Design the case round the toothed belt of a motor-driven machine spindle. Heights are from the spindle axis; x is to the right, seen from the nose.

- Front: a flat upright with M6 threads at x ±50, 12 above, 44.24 below and 110.24 below.
- Rear, 17 mm behind it: the motor plate slides here, clamped through the lower four threads. A cover takes M4 screws at x ±43, 10 below.
- Belt: 66 mm across at the spindle. The motor pulley, 56 across and 77.24 below, moves 4 up and 1.5 down. The belt goes on from behind; a rod from the left gauges its tension.
- Underneath, at 126 below: a tensioning bar, M5 screws at x ±37.
- Connector bracket: M6 studs, 12 deep, at x ±33, 32.5 above, with 12 mm standoffs. Lifting puts 150 N on it, 103 mm behind the case.
- Slide bolts: 13 mm heads at x ±63, 4.5 behind the case, need free air up to 95 below.

Coolant splashes it. Limit 0.8 kg; 200 a year.

Two flat faces 17 mm apart suit plate, so I mill the case from 6061-T6 and powder coat it with the joint faces masked. Its 0.2 litre weighs about 0.56 kg; steel would weigh 1.6 kg, twice the limit.

A 72 mm slot goes right through, so the belt can be fitted from behind. It leaves 3 mm round the belt at the spindle and 6.5 mm under the motor pulley at its lowest. Of the six 6.6 mm holes, the upper two hold the case while the motor is off.

Lifting pries each stud over its standoff's edge with 150 x 103 / 2 / 6 = 1,290 N. Counting half the thread's cylinder, that is 1,290 / (π x 6 x 12 / 2) = 11 MPa, which aluminium bears.

The gauge hole has an M8 thread, so a screw can shut it. It sits 28 mm below the axis, because at mid-span, 41 mm, it would break into a clamp hole. From 90 mm down the case narrows to 112 mm, which clears the bolt heads by 1.8 mm.

The model, in CadQuery:

```python
"""Belt case. The origin is on the spindle axis at the rear face; y is up, and z runs toward the nose."""

import cadquery as cq

PITCH = {4: 0.7, 5: 0.8, 6: 1, 8: 1.25}
CLEAR = {4: 4.5, 5: 5.5, 6: 6.6, 8: 9}
AXIS_Z = 150
CENTRES = 77.24
CASE_T = 17
TOP = 60
SHOULDER = 30
WAIST = -44
LEDGE = -90
SKIRT = -126
WIDE = 65
NARROW = 62
CASE_NARROW = 56
INSIDE_R = 4.5
CROWN = [(24, TOP - 2.5, INSIDE_R), (26.5, TOP, 1)]
HEAD_HALF = CROWN + [(32, TOP, 3), (WIDE, SHOULDER, 6), (WIDE, WAIST + 8, 3), (NARROW, WAIST, INSIDE_R)]
CASE_HALF = HEAD_HALF + [(NARROW, LEDGE, 1), (CASE_NARROW, LEDGE, INSIDE_R), (CASE_NARROW, SKIRT, 1)]
TIE_X, TIE_UP, CLAMP_SPAN = 50, 12, 66
CASE_SCREWS = [(x, TIE_UP) for x in (-TIE_X, TIE_X)]
CLAMP_SCREWS = [(x, s * CLAMP_SPAN / 2 - CENTRES) for x in (-TIE_X, TIE_X) for s in (-1, 1)]
CAVITY_W = 72
GAUGE_UP, GAUGE_DEEP = -28, 12  # through this hole 10 N press a taut belt in by 1.2
BAR_SCREWS = [(x, CASE_T / 2) for x in (-37, 37)]
BAR_DEEP = 13
COVER_SCREWS, COVER_DEEP = [(x, -10) for x in (-43, 43)], 10
BRACKET_Z = 195
STANDOFF_X = 33
STANDOFF_DROP = 12.5
STANDOFFS = [(x, BRACKET_Z - STANDOFF_DROP - AXIS_Z) for x in (-STANDOFF_X, STANDOFF_X)]


def outline(half, thick):
    """Symmetric outline with rounded corners."""
    corners = [(-x, y, r) for x, y, r in half] + half[::-1]
    plate = cq.Workplane("XY").polyline([c[:2] for c in corners]).close().extrude(thick)
    for x, y, r in corners:
        plate = plate.edges(cq.selectors.NearestToPointSelector((x, y, thick / 2))).fillet(r)
    return plate


def drilled(part, plane, place, d, deep):
    """Blind hole against the normal of the plane."""
    return part.cut(cq.Workplane(plane, origin=place).circle(d / 2).extrude(-deep))


def tapped(part, plane, place, d, deep):
    """Blind thread against the normal of the plane, drilled three pitches deeper."""
    part = drilled(part, plane, place, d, deep)
    return drilled(part, plane, place, d - PITCH[d], deep + 3 * PITCH[d])


case = outline(CASE_HALF, CASE_T).cut(
    cq.Workplane("XY")
    .center(0, -CENTRES / 2)
    .slot2D(CENTRES + CAVITY_W, CAVITY_W, 90)
    .extrude(CASE_T)
)
case = case.cut(
    cq.Workplane("XY").pushPoints(CASE_SCREWS + CLAMP_SCREWS).circle(CLEAR[6] / 2).extrude(CASE_T)
)
case = case.cut(cq.Workplane("XY").pushPoints(STANDOFFS).circle(6 / 2).extrude(CASE_T))  # M6
for x, y in BAR_SCREWS:
    case = tapped(case, "XZ", (x, SKIRT, CASE_T - y), 5, BAR_DEEP)
for x, y in COVER_SCREWS:
    case = tapped(case, "YX", (x, y, 0), 4, COVER_DEEP)
gauge = (-WIDE, GAUGE_UP, CASE_T / 2)
case = drilled(case, "ZY", gauge, 8 - PITCH[8], WIDE)
case = tapped(case, "ZY", gauge, 8, GAUGE_DEEP)

result = case
```
